The neck of a carved walking horse nods about 11° in all and hides two rods; this is its left half, with a matching right half. Places are from the neck's pivot, x toward the tail, z up. It turns on a 4.4 sleeve at (0, 0) in a 1.5 thick bracket that lies on the middle plane. The head pivots on another 4.4 sleeve at (−69.5, 18), in a slot 10 wide. A rod for the head, 1.5 thick with 5 mm eyes, runs from (−3, −11.6) to (−72, 8.4). The nodding rod, equally thick, pulls a 2 mm pin at (−9.5, −43) with about 20 N if held and leads off to (9, −41). Both rods lie left of the middle plane, from 0.9 to 2.4 out. A spring 5.5 across lies from (−7, −28) to (12, −28). The torso's slot is 18 wide. 500 a year, indoors.

The rods have to run inside a slim neck, and a cutter only gets there from the middle plane. So this half is carved outside and pocketed inside, in mahogany.

At the front it thins to a tongue 4.7 thick, 0.3 clear of the head's slot, and a shallow scoop leads up from it to clear the cheek. At the root it is 8.6 thick, 0.4 clear of the torso. The head rod's channel is 2.8 deep and only 4.2 wide along its length, which leaves 1.9 of wood in the tongue. That is the thinnest long wall, so I keep it narrow. The nodding rod gets a 7 mm way because it swings.

Two 4.5 holes, at the pivot and at (−38.9, 14.9), take sleeves that join the halves, with counterbores for screw heads at 7.6 out. The pocket for the bracket follows its eye closely, to save wood under the crest.

The part in build123d (millimetres):

```python
"""Left neck half."""

import math
from functools import cache
from build123d import *

CORNER = 3.2  # inside corners of routed pockets
POST_X = 3
POST_SHAFT_Z = 88.5
BODY_Z = 158.5
CRANK_ANGLE = {"left": -9, "right": 103}  # one pin leads both hooves of its side, so these set the gait's uneven beat
CRANK_R = 28
LINK = {"fore": 62.5, "hind": 70}
THROW = {"fore": 6, "hind": 4}
LEAD = {"fore": 178, "hind": 194}  # of the body cranks over the post cranks
ROD = {"fore": 50.5, "hind": 54.5}
LEVER = {"fore": (14, 172), "hind": (16, 171)}  # the rocker's lever pin: radius and angle from the leg
NOD = (10, 200)  # the fore rocker's pin for the neck rod, likewise
PLATE_T = 1.5
PIN_D = 2
PIN_LONG = 12
PIVOT = {"fore": (-52.5, 1.5), "hind": (52.5, 9.5)}  # from the body shaft
UPPER = {"fore": 67, "hind": 63.5}
LOWER = {"fore": 26, "hind": 33.5}  # to the fetlock screw
JOURNAL_D = 4.5
NECK_AT = (-63.5, 52.5)  # from the body shaft
NECK_ROWS = [((-78, 28), (-71, -3), 7.5, 2.6, 0), ((-64, 29.5), (-57, -10.5), 8.5, 2.6, 0), ((-52.3, 28.1), (-47.5, -16.3), 9.4, 2.6, 0),
             ((-39.5, 24.2), (-37.5, -25), 10.2, 2.6, 0.03), ((-22.5, 17.3), (-28.8, -34.8), 11.2, 2.6, 0), ((-5.5, 10.1), (-22.6, -45), 12, 2.6, -0.05),
             ((10.5, 2.6), (-18, -55), 12.3, 2.6, -0.05), ((32, -7.5), (5, -60), 12.3, 2.8, 0)]
NECK_SWELLS = [((-27, -13), 22, 3.5, -33, -0.8)]
NECK_END = [(-54, -22), (-58.5, -8), (-66, 12), (-71.5, 13.8), (-74, 17), (-73.3, 21), (-69, 24), (-65, 30), (-62, 38)]  # the tongue inside the head
NECK_ROOT = [(29, 4), (26.9, -4.5), (25.2, -9.3), (10.5, -11.8), (4.5, -19), (0.7, -31), (-2.4, -43), (-3.4, -50.8), (-12, -49.4), (-22, -45.8), (-34, -38)]
COLLAR = ((13.5, 10), (-28.5, -52))  # the neck's step before the shoulders
ROOT_OUT = 8.6
TONGUE_OUT = 4.7
SCOOP_AT, SCOOP_R, SCOOP_RISE = (-80.5, -5), 36, 1.1
NECK_SCREWS, NECK_SEAT = [(0, 0), (-38.9, 14.9)], 7.6
NECK_PIN, HEAD_ANCHOR = (-9.5, -43), (-3, -11.6)
BRACKET_ROOM = [(-6, 4.6), (2, 4.6), (20, -15), (5, -25), (-9.5, -16)]  # close round the bracket's eye, so that the crest keeps its wall
SPRING_AT = (-7, -28)
SPRING_D = 5.5
SPRING_L = 19
ROD_ROOM_OUT, ROD_ROOM_W = 2.8, 7
HEAD_ROD_WAY = 4.2  # narrow, so that it holds the rod's eye within reach of the head pin's point
HEAD_AT, HEAD_TILT = (-69.5, 18), 40  # from the neck's pivot
HEAD_PIN = (-8.1, -5.8)
TAIL_AT = (79, 38)  # from the body shaft
TAIL_PIN = (-12.7, -18.8)
LARGE_HOLES = (2.1, 3.2, 6)
GLUE = 0.1  # play of a glued round seat
FAR = 60  # past every piece's side
UP = (Align.CENTER, Align.CENTER, Align.MIN)


def plus(*points):
    return tuple(map(sum, zip(*points)))


def minus(a, b):
    return a[0] - b[0], a[1] - b[1]


def polar(r, angle):
    return r * math.sin(math.radians(angle)), -r * math.cos(math.radians(angle))


def heading(a, b):
    return math.degrees(math.atan2(b[0] - a[0], a[1] - b[1]))


def turned(p, angle):
    return polar(math.hypot(*p), heading((0, 0), p) + angle)


def elbow(a, ra, b, rb, hand):
    """Where a bar of ra from a meets a bar of rb from b."""
    d = math.dist(a, b)
    return plus(a, polar(ra, heading(a, b) + hand * math.degrees(math.acos((ra * ra + d * d - rb * rb) / (2 * ra * d)))))


SIDES, ENDS = {"left": -1, "right": 1}, {"fore": 1, "hind": -1}
LEGS = [(s, e) for s in SIDES for e in ENDS]
SHAFT = (POST_X, POST_SHAFT_Z)
BODY = (POST_X, BODY_Z)
NECK, TAIL = plus(BODY, NECK_AT), plus(BODY, TAIL_AT)


def stride(side, end, turn=0):
    """One leg's joints when the shafts have turned so far."""
    pivot, crank = plus(BODY, PIVOT[end]), CRANK_ANGLE[side] + turn
    pin, throw = plus(SHAFT, polar(CRANK_R, crank)), plus(BODY, polar(THROW[end], crank + LEAD[end]))
    lever = elbow(pivot, LEVER[end][0], throw, ROD[end], ENDS[end])
    thigh = (heading(pivot, lever) - LEVER[end][1] + 180) % 360 - 180
    knee = plus(pivot, polar(UPPER[end], thigh))
    fetlock = elbow(knee, LOWER[end], pin, LINK[end], -ENDS[end])
    return dict(pivot=pivot, pin=pin, throw=throw, lever=lever, thigh=thigh, knee=knee, fetlock=fetlock, shank=heading(knee, fetlock))


def nod_pin(pose):
    return plus(pose["pivot"], polar(NOD[0], pose["thigh"] + NOD[1]))


POSE = {leg: stride(*leg) for leg in LEGS}
HEAD_PIN_AT = plus(HEAD_AT, turned(HEAD_PIN, HEAD_TILT))  # from the neck's pivot
SMALL_RODS = {"neck": (nod_pin(POSE["left", "fore"]), plus(NECK, NECK_PIN)),
              "head": (plus(NECK, HEAD_ANCHOR), plus(NECK, HEAD_PIN_AT)),
              "tail": (POSE["left", "hind"]["lever"], plus(TAIL, TAIL_PIN))}


def carved(rows, count=36, around=32, swells=(), hair=None):
    """A smooth solid, lofted through sections at even steps along the rows."""
    shut = [len(rows[0]) == 2, len(rows[-1]) == 2]
    table = [(*r[0], *r[0], 0, 2.2, 0, r[1]) if len(r) == 2 else (*r[0], *r[1], *r[2:], 0, 0)[:8] for r in rows]
    steps = [max(math.dist(a[:2], b[:2]), math.dist(a[2:4], b[2:4]), abs(a[4] - b[4])) for a, b in zip(table, table[1:])]
    rates = [[(v - u) / h for u, v in zip(a, b)] for a, b, h in zip(table, table[1:], steps)]
    slopes = [rates[0], *([(p * k + q * h) / (h + k) for p, q in zip(a, b)] for a, b, h, k in zip(rates, rates[1:], steps, steps[1:])), rates[-1]]
    for end, closed in zip((0, -1), shut):  # a closed end is round: its edges leave the point in opposite ways
        if closed:
            r = slopes[end]
            dx, dz = 0.55 * (r[0] - r[2]), 0.55 * (r[1] - r[3])
            slopes[end] = [dx, dz, -dx, -dz, 1.15 * r[4], 0, 0, 0]
    first, last = 0.6 * shut[0], sum(steps) - 0.6 * shut[1]
    sections = []
    for i in range(count):
        share = i / (count - 1)
        s, k = first + (last - first) * share, 0
        while k < len(steps) - 1 and s > steps[k]:
            s, k = s - steps[k], k + 1
        t, h = s / steps[k], steps[k]
        row = [(1 + 2 * t) * (1 - t) ** 2 * a + t * (1 - t) ** 2 * h * p + t * t * (3 - 2 * t) * b + t * t * (t - 1) * h * q
               for a, b, p, q in zip(table[k], table[k + 1], slopes[k], slopes[k + 1])]
        sections.append(section(row, around, swells, hair and (hair[0], hair[1] * max(math.sin(math.pi * (share - 0.17) / 0.83), 0) ** 0.5, share)))
    return Solid.make_loft(sections)


def section(row, around, swells, hair):
    xa, za, xb, zb, half, full, taper, out = row
    points = []
    for k in range(around):
        s, c = math.sin(2 * math.pi * k / around), math.cos(2 * math.pi * k / around)
        r = (abs(s) ** full + abs(c) ** full) ** (-1 / full)
        u, v = r * s, r * c
        x, z = (xa + xb + u * (xa - xb)) / 2, (za + zb + u * (za - zb)) / 2
        thick = half * (1 + taper * u)
        for at, length, breadth, slant, height in swells:
            along, across = turned(minus((x, z), at), -slant)
            thick += height * math.exp(-(along / length) ** 2 - (across / breadth) ** 2)
        if hair:
            grooves, depth, share = hair
            thick -= depth * math.cos(math.pi * (grooves / 1.9 * u + 0.2 * math.sin(5 * share + 3 * u))) ** 6
        points.append((x, v * thick - out, z))
    return Wire([Edge.make_spline(points, periodic=True, parameters=list(range(around + 1)))])


def side(out):
    """The side-view plane that lies so far out on the left."""
    return Plane.XZ.offset(out)


def pocket(sketch, start, end, mode=Mode.SUBTRACT):
    extrude(side(start) * sketch, amount=end - start, dir=(0, -1, 0), mode=mode)


def drill(points, d, start, end):
    with Locations(*[side(start).location * Pos(*p) for p in points]):
        Cylinder(d / 2, end - start, align=UP, mode=Mode.SUBTRACT)


def shape(points, r=0):
    with BuildSketch() as sketch:
        Polygon(*points, align=None)
        if r:
            fillet(sketch.vertices(), r)
    return sketch.sketch


def slot(a, b, width):
    with BuildSketch() as sketch:
        SlotCenterPoint(((a[0] + b[0]) / 2, (a[1] + b[1]) / 2), b, width)
    return sketch.sketch


def beyond(curve, *corners):
    """The region between a smooth curve and straight sides through the corners."""
    with BuildSketch() as sketch:
        with BuildLine():
            Spline(*curve)
            Polyline(curve[-1], *corners, curve[0])
        make_face()
    return sketch.sketch


def spring_room(origin):
    with BuildSketch() as room:
        with Locations(plus(origin, SPRING_AT, (SPRING_L / 2, 0))):
            RectangleRounded(SPRING_L, SPRING_D + 0.6, 1)
    return room.sketch


@cache
def neck_half():
    with BuildPart() as neck:
        add(carved(NECK_ROWS, 30, 36, NECK_SWELLS))
        split(bisect_by=side(0))
        pocket(beyond(NECK_END, (-95, 38), (-95, -22)), -1, FAR)
        pocket(shape([*NECK_ROOT, (-34, -70), (45, -70), (45, 4)]), -1, FAR)
        pocket(shape([*COLLAR, (-28.5, -70), (45, -70), (45, 10)]), ROOT_OUT, FAR)
        with Locations(side(TONGUE_OUT).location * Pos(*SCOOP_AT)):  # scoop for the cheek
            Cone(SCOOP_R, SCOOP_R + 10 / SCOOP_RISE, 10, align=UP, mode=Mode.SUBTRACT)
        pocket(shape(BRACKET_ROOM, CORNER), -1, PLATE_T / 2 + 0.15)
        pocket(slot(HEAD_ANCHOR, HEAD_PIN_AT, HEAD_ROD_WAY), -1, ROD_ROOM_OUT)
        drill([HEAD_ANCHOR], ROD_ROOM_W + 2, -1, ROD_ROOM_OUT)
        pocket(spring_room((0, 0)), -1, SPRING_D / 2 + 0.3)
        drill([NECK_PIN], PIN_D + GLUE, 0, PIN_LONG / 2 + 0.3)
        drill([HEAD_AT], JOURNAL_D + 0.2, -1, FAR)
        drill(NECK_SCREWS, JOURNAL_D, -1, FAR)
        drill(NECK_SCREWS, LARGE_HOLES[2], NECK_SEAT, FAR)
    return neck.part


with BuildPart() as neck:
    add(neck_half())
    pocket(slot(NECK_PIN, minus(SMALL_RODS["neck"][0], NECK), ROD_ROOM_W), -1, ROD_ROOM_OUT)

result = neck.part
```
